- Right front corner post of a welded machine frame in a dry food room, wiped daily.
- Heights are from its lower end. A 16 mm foot plate closes that end; a flat machine bed lies on top at 930 mm.
- 40 mm square rails meet its rear and left faces, centred at 70 and 910 mm.
- A 40 mm square arm leaves the front face at 603 mm and carries a conveyor. With someone leaning on it, it brings 200 N m.
- A plate bolts to the front face through two crush sleeves, 12 mm outside and 40 mm long, front to rear at 785 and 845 mm, 10 mm left of the post's centre.
- M5 panel screws: front face at 130, 430 and 730 mm; left and right faces at 130, 500 and 870 mm, all on the centreline.
- 40 needed a year.

The post has to match 40 mm rails on two faces and resist 200 N m from the arm. A 40 x 40 x 2 mm tube in 304 has a section modulus of 3,540 mm³. Even if one side of the joint took the whole moment, that is 57 MPa, so a thicker wall gains nothing.

It is sawn to 930 mm. The two sleeve holes are drilled 12.1 mm right through before welding, because the sleeves are welded in and then carry the bolts' clamping force past the thin walls.

A 2 mm wall is too thin for a good M5 thread, so the panel screws get rivet nuts in 7 mm holes. These go through the front wall only, but through both side walls, since the left and right faces share the same heights. They are drilled in the finished frame, after welding has moved it.

The model, in build123d:

```python
"""Right front leg."""

from build123d import *

X, Y, Z = Vector(1, 0, 0), Vector(0, 1, 0), Vector(0, 0, 1)
STANDING = (Align.CENTER, Align.CENTER, Align.MIN)
RIVET_NUT_D = 7
SLEEVE_D = {6: 10, 8: 12}
TUBE, TUBE_WALL, TUBE_R = 40, 2, 3
HALF = TUBE / 2
FRAME_W = 520
FRAME_TOP = 1030
LEG_FOOT = 100
LEG_X = FRAME_W / 2 - HALF
PANEL_SCREW_Z, FRONT_SCREW_Z = (230, 600, 970), (230, 530, 830)
WALL_BOLT_Z = (885, 945)
WALL_BOLT_X = 230


def facing(point, way):
    return Location(Plane(origin=point, z_dir=way))


def outline(points):
    """A polygon; a third number rounds that corner."""
    with BuildSketch() as sketch:
        Polygon(*[p[:2] for p in points], align=None)
        for radius in {p[2] for p in points if len(p) > 2}:
            corners = [Vector(p[:2]) for p in points if p[2:] == (radius,)]
            fillet([v for v in sketch.vertices() if any((Vector(v) - c).length < 1e-4 for c in corners)], radius)
    return sketch.sketch


def oblong(x0, x1, y0, y1, radius=0):
    return outline([p + (radius,) * bool(radius) for p in ((x0, y0), (x1, y0), (x1, y1), (x0, y1))])


def block(x0, x1, y0, y1, z0, z1, radius=0, mode=Mode.ADD):
    extrude(Pos(Z=z0) * oblong(x0, x1, y0, y1, radius), z1 - z0, dir=Z, mode=mode)


def boss(points, way, d, length, mode=Mode.ADD):
    with Locations(*[facing(p, way) for p in points]):
        Cylinder(d / 2, length, align=STANDING, mode=mode)


def drill(points, way, d, depth):
    boss(points, way, d, depth, Mode.SUBTRACT)


def square_tube(length):
    inside = HALF - TUBE_WALL
    block(-HALF, HALF, -HALF, HALF, 0, length, TUBE_R)
    block(-inside, inside, -inside, inside, 0, length, TUBE_R - TUBE_WALL, Mode.SUBTRACT)


def front_leg(s):
    square_tube(FRAME_TOP - LEG_FOOT)
    drill([(0, -HALF, z - LEG_FOOT) for z in FRONT_SCREW_Z], Y, RIVET_NUT_D, TUBE_WALL)
    drill([(s * (WALL_BOLT_X - LEG_X), -HALF, z - LEG_FOOT) for z in WALL_BOLT_Z], Y, SLEEVE_D[8] + 0.1, TUBE)


with BuildPart() as part:
    front_leg(1)
    drill([(-HALF, 0, z - LEG_FOOT) for z in PANEL_SCREW_Z], X, RIVET_NUT_D, TUBE)

result = part.part
```
